A small turbine motor sits in a plastic can that is open at the bottom. This piece closes the can and carries the shaft's lower bearing, which must be free to slide along the shaft axis under a wave spring.

Heights are from the can's foot, which stands on a flat lid, so nothing may project below it. The can's bore is 50.7 mm at the foot and narrows to 50.1 mm at 38 mm. The bearing, 10 × 22 × 6 mm, sits from 4 to 10 mm. The spring under it is 17.6 × 21.6 mm, works at 1.5 mm height and pushes with 40 N. The stator's core begins at 18 mm; its windings hang down to 12 mm between radii of 14.5 and 23 mm. The motor's leads go down at 18 mm radius through a 7 mm grommet. The shaft turns at 2,600 rpm in dry air, warmed by the motor. Build 4,000 a year.

Alignment with the can matters most, so the shield is a cup whose tall skirt follows the can's own taper with 0.1 mm of room for adhesive. Bonding avoids screws where there is no space for them. PBT-GF30 keeps its size in the motor's warmth.

The skirt rises to 17.4 mm, which stops 0.6 mm short of the stator: the shield seats flush with the can's foot and never on the core. It is under 2 mm thick, to pass outside the windings.

In the middle, a ring up to 10 mm height holds the bearing. Its seat is bored to 22.04 mm after moulding, so that the bearing can slide. The spring rests on the 2.5 mm floor, which has a 16 mm opening in its centre. Four ribs tie the ring to the skirt and end at 7.5 mm, well below the windings. An 8.5 mm hole at 18 mm radius passes the leads.

The model, in build123d:

```python
"""End shield. Bonded flush into the can; the lower bearing slides in it, on a wave spring."""

from math import atan2, cos, degrees, radians, sin, tan
from build123d import *

DRAFT = 0.6
STATOR_D = 50
STATOR_Z = (18, 38)
BEARING_D = 22
BEARING_W = 6
BEARINGS_Z = (4, 49)
SHIELD_FLOOR = 2.5
SHIELD_GAP = 0.6
BEARING_SEAT = BEARING_D + 0.04  # with clearance for the bearing to slide
LEAD_R = 18
LEAD_D = 7


def lean(height, draft=DRAFT):
    """How far a drafted face moves over this height."""
    return abs(height) * tan(radians(draft))


def polar(radius, angle):
    return radius * cos(radians(angle)), radius * sin(radians(angle))


def figure(corners):
    """A sketch through corners (x, y); a third number rounds that corner."""
    if sum(a[0] * b[1] - a[1] * b[0] for a, b in zip(corners, [*corners[1:], corners[0]])) < 0:
        corners = corners[::-1]
    with BuildSketch() as sketch:
        Polygon(*[c[:2] for c in corners], align=None)
        for x, y, radius in (c for c in corners if len(c) > 2):
            fillet(sketch.vertices().sort_by_distance((x, y, 0))[0], radius)
    return sketch.sketch


def oblong(length, width, radius=0, at=(0, 0)):
    """A sketch of a rectangle, with round corners if it has a radius."""
    with BuildSketch() as sketch:
        with Locations(at):
            if 2 * radius >= width:
                SlotOverall(length, width)
            elif radius:
                RectangleRounded(length, width, radius)
            else:
                Rectangle(length, width)
    return sketch.sketch


def prism(sketch, z0, z1, draft=DRAFT, on=Plane.XY):
    """The sketch at z0, drawn out to z1 and narrowing by the draft on the way."""
    face = sketch.face()
    face = face if face.normal_at().Z * (z1 - z0) > 0 else -face
    with BuildPart() as part:
        extrude(on.offset(z0) * face, amount=abs(z1 - z0), taper=draft)
    return part.part


def turned(corners, at=(0, 0), on=Plane.XY):
    """A round solid from the corners (radius, z) of its half section."""
    with BuildPart() as part:
        revolve(Plane.XZ * figure(corners), axis=Axis.Z)
    return on * Pos(*at) * part.part


def post(diameter, z0, z1, at=(0, 0), on=Plane.XY, draft=DRAFT):
    """A round post or core pin: this diameter at z0, narrowing toward z1."""
    return turned([(0, z0), (diameter / 2, z0), (diameter / 2 - lean(z1 - z0, draft), z1), (0, z1)], at, on)


def hole(diameter, z0, z1, at=(0, 0), on=Plane.XY):
    """A straight round solid: a short hole, a seat or a pin."""
    return post(diameter, z0, z1, at, on, 0)


def rib(start, end, thickness, z0, z1, on=Plane.XY):
    """A drafted rib from one point to another, with its root at z0."""
    run = Vector(*end) - Vector(*start)
    place = Pos((Vector(*start) + Vector(*end)) / 2) * Rot(0, 0, degrees(atan2(run.Y, run.X)))
    return prism(place * oblong(run.length, thickness), z0, z1, on=on)


CAN_BORE = STATOR_D / 2 + 0.03 + lean(STATOR_Z[1], 0.5)

outer, seat, floor, mouth, top = CAN_BORE - 0.1, BEARING_SEAT / 2, SHIELD_FLOOR, BEARINGS_Z[0] + BEARING_W, STATOR_Z[0] - SHIELD_GAP
skirt = [(8, 0), (outer, 0), (outer - lean(top, 0.55), top), (outer - 1.65, top), (outer - 1.85, floor)]
with BuildPart() as part:
    add(turned(skirt + [(seat + 2.6, floor), (seat + 2.5, mouth), (seat + 0.5, mouth), (seat, mouth - 0.5), (seat, floor), (8, floor)]))
    with PolarLocations(0, 4):
        add(rib(polar(seat + 1.5, 45), polar(outer - 1, 45), 1.8, floor, floor + 5))
    add(hole(LEAD_D + 1.5, 0, floor, (LEAD_R, 0)), mode=Mode.SUBTRACT)

result = part.part
```
